This part closes the front of a waist-high guard round a standing rider. Origin: the vehicle's centre, y forward, x toward the side that never opens.

It rests on two posts with M5 threads at x = ±294 mm, y = 180 and 200 mm. On the +x side a slotted rail lies level with the post tops, along x = 294 mm up to y = 170 mm; its front end has no other support. On the −x side a gate swings, so stay in front of y = 170 mm and inside x = −304 mm.

A mast fills x = ±80 mm from y = 325 to 365 mm. A slotted bar, 216 × 20 mm, lies above your part at y = 375 mm and is fixed to the mast. A slit foam tube, 48 mm thick, goes over the outer edge and is tied on; keep it within y = 445 mm.

People may lean on it with 400 N, downward. Two a year.

A flat horseshoe does the whole job: it joins the posts, supports the loose rail and ties the guard to the mast. It is laser-cut from 6 mm 6061-T6, with the fine and countersunk holes drilled afterwards.

The bow runs from y = 365 mm, the mast's front face, to y = 415 mm. With the foam over its edge it reaches about 440 mm. The outer corners have a 110 mm radius that the foam can follow. The inner edge cuts straight across behind them, so the plate is about 120 mm wide at the corner, where a leaning person is farthest from the posts and the bar.

On the fixed side a tab runs back to y = 140 mm, and a countersunk screw at y = 154 mm holds the rail. On the gate side the plate stops at 170 mm. Four screws countersunk from below hold the bar.

Six small slots let cable ties pass behind the foam. The 400 N load needs a proof test.

The model, in CadQuery:

```python
"""Front top plate."""

import math
import cadquery as cq

CLEARANCE = {3: 3.4, 4: 4.5, 5: 5.5, 6: 6.6, 8: 9}
SUNK_HEAD = 2.24
DEEPER = 1  # a countersunk screw over a hammer nut lies so far under the face, and takes the whole nut
BAR = 20
POST_X = 294
POST_Y = 190
MAST_Y = -365
TOP_T = 6
RING_FRONT = 415
RING_X = 298
RING_R = 110
RING_D = 48
RING_START = 214
RING_FLAT = 140
RING_BAND, RING_KNEE, TAB_END, TAB_IN = 50, (240, 190), 140, 278
TIE_W, TIE_T, TIE_ANGLES, TIE_MIDDLE = 7, 1, (33, 80), 6
GATE_Y = 154
POST_FACE = POST_X + BAR / 2
SIDES = (-1, 1)


def cores(cells):
    return [(k - (cells - 1) / 2) * BAR for k in range(cells)]


POST_CORES = [(s * POST_X, POST_Y + y) for s in SIDES for y in cores(2)]


def tie_slots(reach, pad_d):
    """Openings by which the ties pass behind an edge pad: x, y and the angle that points outward."""
    inset = (pad_d + TIE_T) / 2
    places = [(s * TIE_MIDDLE, reach - inset, 90) for s in SIDES]
    for s in SIDES:
        for angle in TIE_ANGLES if s > 0 else [180 - a for a in TIE_ANGLES]:
            x = s * (RING_X - RING_R) + (RING_R - inset) * math.cos(math.radians(angle))
            y = reach - RING_R + (RING_R - inset) * math.sin(math.radians(angle))
            places.append((x, y, angle))
    return places


def top_blank(reach, fixed_side):
    """The horseshoe that lies on two posts, its bow toward +y; on the gate's side it ends flush with the post."""
    def half(s):
        end, out = (TAB_END, POST_FACE + 2) if s == fixed_side else (POST_Y - BAR, POST_FACE - 1)
        return [(s * x, y) for x, y in ((RING_FLAT, reach - RING_BAND), RING_KNEE, (TAB_IN, end), (out, end), (out, RING_START - 2), (RING_X, RING_START - 2), (RING_X, reach))]

    blank = (
        cq.Workplane("XY")
        .polyline(half(1) + half(-1)[::-1])
        .close()
        .extrude(TOP_T)
        .edges("|Z and >Y")
        .fillet(RING_R)
        .edges("|Z")
        .filter(lambda e: e.Center().y < RING_START - 20 or abs(e.Center().x) > RING_X + 1)
        .fillet(4)
    )
    slot = (
        cq.Workplane("XY")
        .box(5, TIE_W + 1, TOP_T, centered=(True, True, False))
        .edges("|Z")
        .fillet(1)
    )
    for x, y, angle in tie_slots(reach, RING_D):
        blank = blank.cut(slot.rotate((0, 0, 0), (0, 0, 1), angle).translate((x, y, 0)))
    return blank


BAR_FIXINGS = (-95, -40, 40, 95)
SINK_D = SUNK_HEAD * 5 + 2 * DEEPER

plate = (
    top_blank(RING_FRONT, 1)
    .faces(">Z")
    .workplane(origin=(0, 0, TOP_T))
    .pushPoints(POST_CORES)
    .hole(CLEARANCE[5])
    .faces(">Z")
    .workplane(origin=(POST_X, GATE_Y, TOP_T))
    .cskHole(CLEARANCE[5], SINK_D, 90)
    .faces("<Z")
    .workplane(origin=(0, -MAST_Y + BAR / 2, 0))
    .pushPoints([(x, 0) for x in BAR_FIXINGS])
    .cskHole(CLEARANCE[5], SINK_D, 90)
)

result = plate
```
